Two steel plates stand 88 apart and carry a breaker's linkage; a pair of these pins ties them together and also serves as stops, 800 a year. Each plate is 4.76 thick and has a 6.6 hole on the pin's axis for a screw from outside. One pin stands in a swinging cradle's curved slot, 10.2 wide, and ends its return; the other stops the hand-driven lifter, which can push with 2.3 kN anywhere along the pin if the shaft's own stop is worn.

The slot limits the diameter to about 10, so strength has to come from the material. With 2.3 kN in the middle of an 88 span, the moment is 50.6 N m. On a diameter of 9.95 the section modulus is 96.7 mm³, which gives 523 MPa. Mild steel would bend, so I use 42CrMo4 hardened to 45 HRC, which also resists the blows of the cradle.

The pin is turned to 88 long, hardened, and ground to 9.95, which leaves 0.25 in the slot. Its square ends set the distance between the plates. Each end is tapped M6, 15 deep, before hardening. One straight diameter with small chamfers lets the same pin serve both places.

CAD program (CadQuery, mm):

```python
"""Cross pin."""

import cadquery as cq

RUN = 0.05
MECH_IN = 44
PIN_D = 10

pin = (
    cq.Workplane("XY")
    .circle((PIN_D - RUN) / 2)
    .extrude(MECH_IN, both=True)
    .faces("|Z")
    .edges()
    .chamfer(0.2)
)
for side in (">Z", "<Z"):
    pin = pin.faces(side).workplane(origin=(0, 0, 0)).hole(6, 15)

result = pin
```
